In the outlet of an oil diffusion pump, three copper vanes catch oil vapour. A straight water tube crosses the outlet above them. This part hangs the vanes from the tube and carries their heat to it.

- Tube: copper, 12 mm outside, level, crossing the middle of the outlet. Its axis is the datum.
- Vanes: 1.5 thick, with undersides 60, 105 and 150 below the datum. Each has two open slots, 10.2 wide and 64 apart, and is pushed on sideways, from alternate sides.
- Water must stay inside the tube: no water joint is allowed in the vacuum.
- Room: the whole baffle lifts out through a 148 bore. The vessel round it ends 215 below the datum.
- Gas must pass freely between the vanes.
- Environment: vacuum, silicone oil vapour, solvent when washed.
- Quantity: 60 a year.

Heat has to travel down to the vanes without water going with it, so this is a solid copper rod, 10 in diameter, bent into a loop. It fits the vanes' slots with 0.2 play for the braze.

The lowest vane hangs on about 0.15 m of rod in each of two legs. That gives 0.15 ÷ (390 × 2 × 78.5 × 10⁻⁶) = 2.5 K above the tube for each watt. Steel conducts roughly an eighth as well.

Each upper end turns outward and lies under the tube for 25 of straight rod, which gives the silver braze some length. The ends are 144 apart overall, so they pass the 148 bore with nearly 2 to spare each side.

The legs are joined at the bottom, which holds them 64 apart while the vanes are pushed on. The lower bends start 16 below the last vane, so every vane sits on straight rod. The bends have a 15 radius, which stretches the outside by 5 ÷ 15 = 33%; soft copper takes that.

CAD program (FreeCAD, mm):

```python
"""Baffle loop. Z is up; the origin is midway between the upper ends, on their axis, 11 below the water tube's axis."""

import math
import FreeCAD as App
import Part
from FreeCAD import Vector

DIP_D, DIP_X, DIP_L, DIP_END, DIP_BEND = 10, 32, 170, 72, 15  # a solid loop leads the vanes' heat to the water tube


def baffle_path():
    points = [
        Vector(DIP_END, 0, 0),
        Vector(DIP_X, 0, 0),
        Vector(DIP_X, 0, -DIP_L),
        Vector(-DIP_X, 0, -DIP_L),
        Vector(-DIP_X, 0, 0),
        Vector(-DIP_END, 0, 0),
    ]
    edges = []
    start = points[0]
    for before, corner, after in zip(points, points[1:], points[2:]):
        # each corner is a right angle, rounded by a quarter circle
        u = (before - corner).normalize()
        v = (after - corner).normalize()
        bend_start = corner + u * DIP_BEND
        bend_mid = corner + (u + v) * (DIP_BEND * (1 - math.sqrt(0.5)))
        bend_end = corner + v * DIP_BEND
        edges.append(Part.LineSegment(start, bend_start).toShape())
        edges.append(Part.Arc(bend_start, bend_mid, bend_end).toShape())
        start = bend_end
    edges.append(Part.LineSegment(start, points[-1]).toShape())
    return Part.Wire(edges)


path = baffle_path()
profile = Part.Wire(Part.makeCircle(DIP_D / 2, Vector(DIP_END, 0, 0), Vector(-1, 0, 0)))

result = path.makePipeShell([profile], True, False)
Part.show(result)
```
